A drone's arm folds by hand about an upright pin, and friction must hold it at any angle. The pin turns with the arm. Heights are from the top of the arm's upper lug, downwards.

- Upper lug: 0 to 9.35, bore 12.
- Lower lug: 58.15 to 68, bore 8, opened to 13 from 63.5 down.
- Between them, standing on the lower lug, is a 48.2 stack of washers and the hull's bushed knuckle, bore 8. The pin must press down on this stack.
- Springs in the 13 bore, on a 0.5 shim: three pairs of discs, bore 6.2, 5.1 high when free. They give 1.3 kN when squeezed by 0.66.
- An M4 screw and a 1 mm washer hold the springs from below.
- Side load, from thrust and the arm's latch together: up to 1 kN at each lug.
- Fitted from above, outdoors; 800 a year.

The springs have to pull the pin down onto the stack, so the pin needs a step as well as a bearing length. I turn it in 303 stainless, which machines easily and resists rain.

A 12 mm step passes through the upper lug and presses on the top washer. Below it the pin is 8 mm, less 0.02 for a running fit. A side load of 1 kN shears that section at only 20 MPa, but bending is the harder test. From the middle of the upper lug to the middle of the knuckle's 10 mm bush is 12 mm, and 12 N m on a section modulus of 50 mm³ is 240 MPa, about where annealed 303 yields. The bar must therefore be cold-drawn, with a yield of at least 400 MPa. The tail is 6 mm, to pass the springs, and has an M4 thread in its end. The washer tightens against that end, so the pin's length sets the 0.66 mm of squeeze and not the fitter's hand. At the thread 15.5 mm² of tail remains, and 1.3 kN puts 84 MPa on it.

With a plain round head, nothing would hold the pin while the M4 screw is tightened from below, and it would turn with the screw. The head therefore has a screwdriver slot right across, 2 mm wide and 1.2 mm deep.

The head stands 0.8 mm above the lug, and the lower shoulder 0.8 mm above the shim. Both gaps exceed the squeeze, so the pin never lands and takes the load off the friction faces.

The part in OpenSCAD (millimetres):

```openscad
// Hinge pin. z = 0 is the top of the arm's upper lug and z points up, so heights below it are negative.

$fn = 96;
eps = 0.01;

PITCH = [[3, 0.5], [4, 0.7], [5, 0.8], [6, 1]];
LEAD_IN = 0.5;  // the chamfer on the pin's lower shoulder
LEAF_R = 34;
PIN_D = 8;
KNUCKLE_H = 43;
BUSH_FLANGE = 1;
THRUST_WASHER = [8.4, 15, 1.6];  // ISO 7092: one on each bush spreads the pin's pull over the whole flange
KNUCKLE_STACK = KNUCKLE_H + 2 * (BUSH_FLANGE + THRUST_WASHER[2]);

// the pin's step and tail, and the lower lug's bore for the friction springs
PIN_STEP_D = 12;
PIN_TAIL_D = 6;
PIN_THREAD = 8.5;
SPRING_BORE = [13, 4.5];

// DIN 2093 A: inside, outside, thickness, free height; three nested pairs, pressed by this much, give 1.3 kN
HINGE_DISC = [6.2, 12.5, 0.7, 1];
HINGE_SQUEEZE = 0.66;
HINGE_SHIM = 0.5;

PIN_FLOAT = 0.8;  // under the pin's head, and between its shoulder and the shim: more than the springs' squeeze, so that the pin never lands
PIN_SLOT = [2, 1.2];  // width and depth of the slot across the head, where a screwdriver holds the pin while its screw is tightened

PIN_R = PIN_D / 2 - 0.01;
PIN_STEP_R = PIN_STEP_D / 2 - 0.01;
PIN_TAIL_R = PIN_TAIL_D / 2 - 0.01;
PIN_STEP = KNUCKLE_STACK / 2 - LEAF_R;
SPRING_FLOOR = SPRING_BORE[1] - 2 * LEAF_R;
DISC_PAIR = HINGE_DISC[2] + HINGE_DISC[3];
PIN_SHOULDER = SPRING_FLOOR + PIN_FLOAT;
PIN_END = SPRING_FLOOR - HINGE_SHIM - 3 * DISC_PAIR + HINGE_SQUEEZE;
PIN_PROFILE = [
    [0, PIN_FLOAT + 1.5],
    [6.5, PIN_FLOAT + 1.5],
    [7, PIN_FLOAT + 1],
    [7, PIN_FLOAT],
    [PIN_STEP_R, PIN_FLOAT],
    [PIN_STEP_R, PIN_STEP + 0.3],
    [PIN_STEP_R - 0.3, PIN_STEP],
    [PIN_R, PIN_STEP],
    [PIN_R, PIN_SHOULDER + LEAD_IN],
    [PIN_R - LEAD_IN, PIN_SHOULDER],
    [PIN_TAIL_R, PIN_SHOULDER],
    [PIN_TAIL_R, PIN_END],
    [0, PIN_END]
];

// A hole that goes up from z = 0.
module hole(d, length) {
    translate([0, 0, -eps])
        cylinder(d = d, h = length + eps);
}

// A blind thread, and the tapping hole three pitches deeper.
module tapped(d, length) {
    pitch = lookup(d, PITCH);
    hole(d, length);
    hole(d - pitch, length + 3 * pitch);
}

module hinge_pin() {
    difference() {
        rotate_extrude()
            polygon(PIN_PROFILE);
        translate([0, 0, PIN_END])
            tapped(4, PIN_THREAD);
        // the middle of the box is at the head's top, so half its height cuts
        translate([0, 0, PIN_FLOAT + 1.5])
            cube([20, PIN_SLOT[0], 2 * PIN_SLOT[1]], center = true);
    }
}

hinge_pin();
```
